An uncrewed boat needs a lengthwise wall in each side of its hull, 24 a year, to dam flotation foam poured outboard of it up to Z 174 and to prop the bottom, a 3.6 mm ASA skin that takes slams of 13 kPa between a stringer at Y 63 and the chine at about Y 310. With X from the transom and Z from the keel pad, the wall's outer face stands at Y 184, where the skin's inner face lies near Z 47 at X 600, Z 53 at X 970 and Z 108 at X 1,500, and strays by a little over 1 mm. It runs from the transom (inner face at X 4 at Z 174, sloping 3° forward as it goes down) to a bulkhead at X 1,500, and crosses a 6 mm bulkhead at X 970 to 976 that is slotted from below up to Z 110.

Unpropped, the bottom spans 247 mm and sees 0.013 × 247² / (2 × 3.6²) = 31 MPa. A wall at Y 184 leaves 126 mm at most, and 8 MPa, if it stands firm.

The bottom pushes about 0.013 × 122 = 1.6 N per mm of length into the wall's lower edge, which is 0.8 MPa in a 2 mm sheet. So thin a sheet could buckle, but the cured foam braces its outer side.

By itself the wall would not stand firm. Nothing would hold its top edge down, so it would be a beam over the 966 mm from the transom to the bulkhead at X 970, with a moment of 1.6 × 966² / 8 = 187,000 N mm. Even with 122 mm of skin as its lower flange (I about 1,030,000 mm⁴, E 2,000 MPa), that is 19 MPa at the top edge and 9 mm of give midway. So a slot 10.2 mm wide runs from its lower edge up to Z 90, and the wall drops over a floor that holds it down. I ask the designer of the hull's framing for that floor on each side: 10 mm ASA across the bottom at X 450 to 460, from the stringer to the topside, up to Z 90 inboard of the wall and Z 174 outboard, set in before the wall and bonded to all it touches. The wall props the bottom only with this floor in place, and without it foam would run out through the slot. The floor must reach the stringer, as a web tied to the topside alone would tip and bend that thin skin. It takes at most 1.25 × 1.6 × 483 = 970 N, a moment of 970 × 121 × 126 / 247 = 60,000 N mm, which is 21 MPa where it passes under the wall, 41 mm deep. A slam lifts the wall off the floor, so the bond has to hold it: on the 10 × 84 mm edge of the floor's outboard part, 970 N is 1.2 MPa. The 84 mm of wall above the slot take 1.6 × 483² / 8 = 47,000 N mm, which is 20 MPa even without the skin's help. The longest span is then 524 mm, and the wall gives about 1.5 mm, which takes the skin from 8 to about 10 MPa.

I cut it from ASA, which bonds like the hull and grows with it. A laser follows the curved lower edge without a tool. That edge and the aft end stay 2 mm off the skin, so adhesive takes up the skin's error.

A slot 6.2 mm wide runs from the top edge down to Z 110. It meets the bulkhead's own slot there, so the two pieces halve together and hold each other upright while the adhesive sets.

CAD program (build123d, mm):

```python
"""Wing wall. Lies in side view: x runs forward from the transom, y up from the keel pad, and z = 0 is the middle of the sheet. It dams the foam and, held down by a floor from stringer to topside, halves the bottom's span to 126: about 10 MPa in a slam of 13 kPa"""

import math
from build123d import *

LENGTH = 1850
KNUCKLE = 190  # hull and deck are bonded at this level
SKIN = 3.6
DRAFT = 3  # degrees, of topsides and transom
STERN_R = 14
CHINE_BLEND = 10
BREADTH = [(0, 316, 0), (620, 321, 230), (1250, 293, 130), (1610, 213, 190), (LENGTH, 78, 0)]
CHINE_Z = [(0, 92, 0), (800, 94, 300), (1440, 111, 240), (LENGTH, 174, 0)]
CHINE_TUCK = [(0, 0, 0), (1220, 0, 100), (1650, 20, 100), (LENGTH, 60, 0)]  # the topsides flare toward the bow
VEE_Z = [(0, -29, 0), (900, -31, 300), (1500, -26, 200), (LENGTH, 90, 0)]  # where the bottom panels would meet
RAILS, RAIL_STEP, RAIL_W = (0.53, 0.76), 7, 7  # spray rails, as shares of the chine's breadth
GLUE = 2  # the bond line of all that is fitted to the inner face of a forming, which strays by more than 1
STRINGER_TOP = 70
SLOT_PLAY = 0.2
BULKHEAD_T = 6
STRINGER_AFT, MID_BULKHEAD_X, BOW_BULKHEAD_X = 30, 970, 1500
WING_Y, WING_T, WING_HALVING_Z = 182, 2, 110
FOAM_TOP = 174
FLOOR_X, FLOOR_T, FLOOR_HALVING_Z = 450, 10, 90  # the floor that holds the wall down, and passes under it up to this level


def tan(degrees):
    return math.tan(math.radians(degrees))


def shape(points, radius=0, inset=0):
    """A polygon of (x, y) or (x, y, corner radius), drawn in by inset."""
    if sum(a[0] * b[1] - b[0] * a[1] for a, b in zip(points, [*points[1:], points[0]])) < 0:
        points = points[::-1]
    with BuildSketch() as sketch:
        Polygon(*(p[:2] for p in points), align=None)
        for x, y, *r in points:
            if r := (r[0] if r else radius):
                fillet(sketch.vertices().sort_by_distance((x, y, 0))[0], r)
        if inset:
            offset(amount=-inset)
    return sketch.sketch


def fair(line, x):
    """A line's value at x: straight between its corners, a parabola round each."""
    slopes = [(b[1] - a[1]) / (b[0] - a[0]) for a, b in zip(line, line[1:])]
    value = line[0][1] + slopes[0] * (x - line[0][0])
    for (corner, _, r), before, after in zip(line[1:], slopes, slopes[1:]):
        d = x - corner
        value += (after - before) * (0 if d <= -r else d if d >= r else (d + r) ** 2 / (4 * r))
    return value


def topside(x, z):
    """Half breadth of the hull's side at height z."""
    drop = KNUCKLE - z
    return fair(BREADTH, x) - drop * tan(DRAFT) - fair(CHINE_TUCK, x) * drop / 90


def hull_offsets(x):
    """Half section from the keel round to above the knuckle: y, z and the length of each corner's blend."""
    vee, chine_z = fair(VEE_Z, x), fair(CHINE_Z, x)
    chine_y = topside(x, chine_z)
    rise = (chine_z - vee) / chine_y
    points = [(0, vee + 12 * rise, 0), (12, vee + 12 * rise, 3)]
    for share in RAILS:
        y = share * chine_y
        points += [(y, vee + rise * y - RAIL_STEP * 0.7, 6), (y + RAIL_W, vee + rise * (y + RAIL_W) + RAIL_STEP * 0.3, 6)]
    return [*points, (chine_y, chine_z, CHINE_BLEND), (topside(x, KNUCKLE + 30), KNUCKLE + 30, 0)]


def inward(offsets, x, wall):
    """The half section moved in by a wall that is measured square to the surface."""
    here, ahead = offsets(x), offsets(x + 1)
    ways = [(Vector(*b[:2]) - Vector(*a[:2])).normalized() for a, b in zip(here, here[1:])]
    out = []
    for k, (y, z, blend) in enumerate(here):
        a, b = ways[max(k - 1, 0)], ways[min(k, len(ways) - 1)]
        normals = [Vector(-w.Y, w.X) for w in (a, b)]
        drift = Vector(ahead[k][0] - y, ahead[k][1] - z)
        depth = wall * sum(math.hypot(1, n.dot(drift)) for n in normals) / 2
        p = Vector(y, z) + (normals[0] + normals[1]) * (depth / (1 + a.dot(b)))
        out.append((p.X, p.Y, blend, depth * a.cross(b).Z / (1 + a.dot(b))))
    lengths = [math.dist(a[:2], b[:2]) for a, b in zip(here, here[1:])]
    return [(y, z, blend and max(min(blend, 0.45 * lengths[k - 1], 0.45 * lengths[k]) - turn, 1)) for k, (y, z, blend, turn) in enumerate(out)]


def bottom_inside(x, y, glue):
    """The height of the bottom's inner face, with a glue line on it."""
    z = STRINGER_TOP
    for _ in range(2):
        corners = inward(hull_offsets, x - (KNUCKLE - z) * tan(DRAFT), SKIN + glue)[1:-1]
        z = fair([(cy, cz, 0.8 * blend) for cy, cz, blend in corners], y)
    return z


def wing_wall_outline(glue):
    transom, y = lambda z: (SKIN + glue + (KNUCKLE - z) * tan(DRAFT), z), WING_Y + WING_T
    floor = [(x, bottom_inside(x, y, glue)) for x in (*range(200, 1400, 40), *range(1400, BOW_BULKHEAD_X + 1, 5))]
    return shape([(*transom(bottom_inside(STRINGER_AFT, y, glue)), STERN_R - SKIN - glue + 0.7), *floor, (BOW_BULKHEAD_X, FOAM_TOP), transom(FOAM_TOP)])


with BuildPart() as part:
    with BuildSketch(Plane.XY.offset(-WING_T / 2)):
        add(wing_wall_outline(GLUE))
        with Locations((MID_BULKHEAD_X + BULKHEAD_T / 2, FOAM_TOP)):
            Rectangle(BULKHEAD_T + SLOT_PLAY, 2 * (FOAM_TOP - WING_HALVING_Z), mode=Mode.SUBTRACT)
        with Locations((FLOOR_X + FLOOR_T / 2, 0)):  # open below, to drop over the floor
            Rectangle(FLOOR_T + SLOT_PLAY, 2 * FLOOR_HALVING_Z, mode=Mode.SUBTRACT)
    extrude(amount=WING_T)

result = part.part
```
